Twelve ready-wound coils, spaced 30° apart, have to slide outward-in onto the teeth of a servo motor's stator, and this sheet forms those teeth. Measured from the shaft axis, each coil has an opening 14.1 mm wide and lies between radii 52 and 69 mm; a 96.6 mm rotor turns inside with 0.7 mm of air all round, and the field alternates at up to 250 Hz. Afterwards a hot yoke ring, made of equal 0.5 mm sheets, closes over the teeth: its shoulders lie at radius 70.5 mm and its undercut seats widen from 8.2 to 10.2 mm over 3 mm of depth; 930,000 sheets a year.

All twelve teeth stay in one sheet, so one punched circle of 98 mm sets the air gap and no joint can spoil it. M400-50A, 0.5 mm thick, matches the yoke and keeps eddy losses down at 250 Hz. At 930,000 a year a progressive die is the obvious process.

Bridges 0.5 mm thick join the teeth across 3 mm slot mouths. They leak flux until they saturate, so they are only as wide as the sheet is thick, about as narrow as a die cuts cleanly.

The teeth are parallel and 14 mm wide, which leaves the coil 0.05 mm a side. Each ends in a dovetail that widens from 8 to 10 mm, with 0.1 mm of play on each flank for the hot yoke to pass. The shoulders stand at 70.52 mm, so the cooled yoke grips them by 0.02 mm.

The model, in CadQuery:

```python
"""Stator lamination. The star of teeth. Wound coils slide onto it from outside; its thin bridges saturate, and cost under 2 % of the torque."""

import math

import cadquery as cq

SLOTS = 12
SHEET = 0.5
AIR_BORE = 98
TOOTH_W, TOOTH_NECK, TOOTH_TIP, SLOT_FLOOR, SLOT_MOUTH, BRIDGE = 14, 52, 1.4, 70.5, 3, 0.5
DOVETAIL_NECK, DOVETAIL_W, DOVETAIL_L, YOKE_GRIP = 8, 10, 3, 0.02
FIRST_SLOT = 180 / SLOTS


def turned(corner, angle):
    x, y = corner
    c, s = math.cos(math.radians(angle)), math.sin(math.radians(angle))
    return (x * c - y * s, x * s + y * c)


TEETH = [k * 360 / SLOTS for k in range(SLOTS)]


def tooth_flank(floor):
    """The +Y side of a tooth that lies along X, from the yoke to the bridge that closes the slot."""
    mouth = [turned((AIR_BORE / 2 + height, -SLOT_MOUTH / 2), FIRST_SLOT) for height in (TOOTH_TIP, BRIDGE)]
    return [(floor, TOOTH_W / 2), (TOOTH_NECK, TOOTH_W / 2), *mouth]


def dovetail(floor):
    return [(floor + DOVETAIL_L, DOVETAIL_W / 2), (floor, DOVETAIL_NECK / 2)]


def both_sides(side):
    return [(x, -y) for x, y in side[::-1]] + side


tooth = both_sides(dovetail(SLOT_FLOOR + YOKE_GRIP) + tooth_flank(SLOT_FLOOR + YOKE_GRIP))
lamination = (
    cq.Workplane("XY")
    .polyline([turned(corner, angle) for angle in TEETH for corner in tooth])
    .close()
    .moveTo(0, 0)
    .circle(AIR_BORE / 2)
    .extrude(SHEET)
)

result = lamination
```
